This rotor throws pesticide off its rim as droplets, at 5,000 to 12,000 rpm. Three serve each drone, 600 a year. Heights are from the shaft's cross pin, positive upward.

- The shaft is 4 mm, hanging downward, with a 1.5 × 8 mm pin through it. It ends at −23 mm, with an M4 thread below −14.5 mm for a nut 7 mm across flats.
- The fixed body above ends at +3.5 mm. A 3 mm stream falls from it, 8 mm off the axis.
- A ring-shaped cover, 45 mm outside, closes the top from −8.5 mm upward. Its opening is 27 mm at that face. It has three M2.5 threads on an 18 mm radius, 120° apart.
- Liquid must leave evenly round the rim.
- Peak torque is 0.03 N m.
- The user removes it for cleaning with one fastener.

Balance comes first at 12,000 rpm, so the disc is turned, and then milled for its grooves and pin slot. Acetal resists the liquid and is light. The rim runs at 28 m/s, and density times speed squared is only about 1.1 MPa.

The disc is 45 mm across, like its cover. The stream lands between the 10 mm hub and the cover's opening. Twelve radial grooves, 2 mm wide and 1.5 mm deep, start under it and run out through the rim, so the cover turns them into twelve equal channels.

The hub rises to +1.5 mm, 2 mm clear of the body. A 1.58 mm slot across its top slides up over the pin, which drives the disc and sets its height. A slot only as wide as the pin may bind when the user takes the disc off, so this one is milled 1.55 to 1.6 mm wide. One nut pulls the disc up against the pin from a 12 mm well underneath.

Three screws hold the cover from below. They sit midway between grooves, so no hole opens into a channel, and their heads are sunk. The underside tapers up toward the rim.

The model, in FreeCAD:

```python
"""Atomiser disc. Z is up, from the atomiser's mounting face; the shaft's cross pin lies at Z = -80.5."""

import math
import FreeCAD as App
import Part
from FreeCAD import Vector

CLEAR = {2.5: 2.9, 3: 3.4, 4: 4.5, 5: 5.5}  # clearance holes
SPINNER_SHAFT = 4
DISC_D, COVER_Z, DISC_Z, DISC_END, DISC_HUB = 45, -78, -89, -101, 10
DISC_GROOVES = 12
DISC_GROOVE = (2, 1.5, 9)
DISC_SCREW_R = 18
DISC_PIN = (1.5, 8)
DISC_PIN_PLAY = 0.08  # the slot is milled 1.55 to 1.6 wide, to slip off the pin
DISC_PIN_Z = -80.5
DISC_NUT_Z = -97
DISC_NUT_WELL = 12


def sin(degrees):
    return math.sin(math.radians(degrees))


def cos(degrees):
    return math.cos(math.radians(degrees))


def polar(radius, degrees):
    return radius * cos(degrees), radius * sin(degrees)


def circle_of(diameter, count, start=0):
    return [polar(diameter / 2, start + 360 * k / count) for k in range(count)]


def rod(at, along, diameter, length):
    return Part.makeCylinder(diameter / 2, length, Vector(*at), Vector(*along))


DISC_HUB_TOP, DISC_BORE, DISC_SCREW_SEAT, DISC_COUNTERBORE = COVER_Z - 1, SPINNER_SHAFT + 0.05, DISC_Z - 6, 5
DISC_SLOT_Z = DISC_PIN_Z - DISC_PIN[0] / 2
DISC_TOP = [(DISC_HUB / 2 - 1, DISC_HUB_TOP), (DISC_HUB / 2, DISC_HUB_TOP - 1), (DISC_HUB / 2, DISC_Z), (DISC_D / 2 - 1, DISC_Z), (DISC_D / 2, DISC_Z - 1)]
DISC_UNDER = [(DISC_D / 2 - 8, DISC_END), (DISC_D / 2 - 3, DISC_END + 2), (DISC_D / 2, DISC_END + 6)]
DISC_SCREWS = circle_of(2 * DISC_SCREW_R, 3, 180 / DISC_GROOVES)
DISC_BORES = [rod((x, y, DISC_Z), (0, 0, -1), CLEAR[2.5], DISC_Z - DISC_END) for x, y in DISC_SCREWS]

wide, deep, start = DISC_GROOVE
profile = [(DISC_BORE / 2, DISC_HUB_TOP), *DISC_TOP, *DISC_UNDER[::-1], (DISC_BORE / 2, DISC_END)]
points = [Vector(x, 0, z) for x, z in profile]
disc = Part.Face(Part.makePolygon(points + points[:1])).revolve(Vector(0, 0, 0), Vector(0, 0, 1), 360)

# one groove, round at its inner end and open at the rim
a = Vector(start, wide / 2, DISC_Z)
b = Vector(start, -wide / 2, DISC_Z)
c = Vector(start + DISC_D / 2, -wide / 2, DISC_Z)
d = Vector(start + DISC_D / 2, wide / 2, DISC_Z)
groove_wire = Part.Wire([
    Part.Arc(a, Vector(start - wide / 2, 0, DISC_Z), b).toShape(),
    Part.LineSegment(b, c).toShape(),
    Part.LineSegment(c, d).toShape(),
    Part.LineSegment(d, a).toShape(),
])
groove = Part.Face(groove_wire).extrude(Vector(0, 0, -deep))
for k in range(DISC_GROOVES):
    disc = disc.cut(groove.rotated(Vector(0, 0, 0), Vector(0, 0, 1), 360 * k / DISC_GROOVES))

slot_length, slot_width = DISC_HUB + 2, DISC_PIN[0] + DISC_PIN_PLAY
disc = disc.cut(Part.makeBox(slot_length, slot_width, DISC_HUB_TOP - DISC_SLOT_Z, Vector(-slot_length / 2, -slot_width / 2, DISC_SLOT_Z)))
disc = disc.cut(rod((0, 0, DISC_END), (0, 0, 1), DISC_NUT_WELL, DISC_NUT_Z - DISC_END))
for x, y in DISC_SCREWS:
    disc = disc.cut(rod((x, y, DISC_SCREW_SEAT), (0, 0, -1), DISC_COUNTERBORE, 8))
for bore in DISC_BORES:
    disc = disc.cut(bore)

result = disc.removeSplitter()
Part.show(result)
```
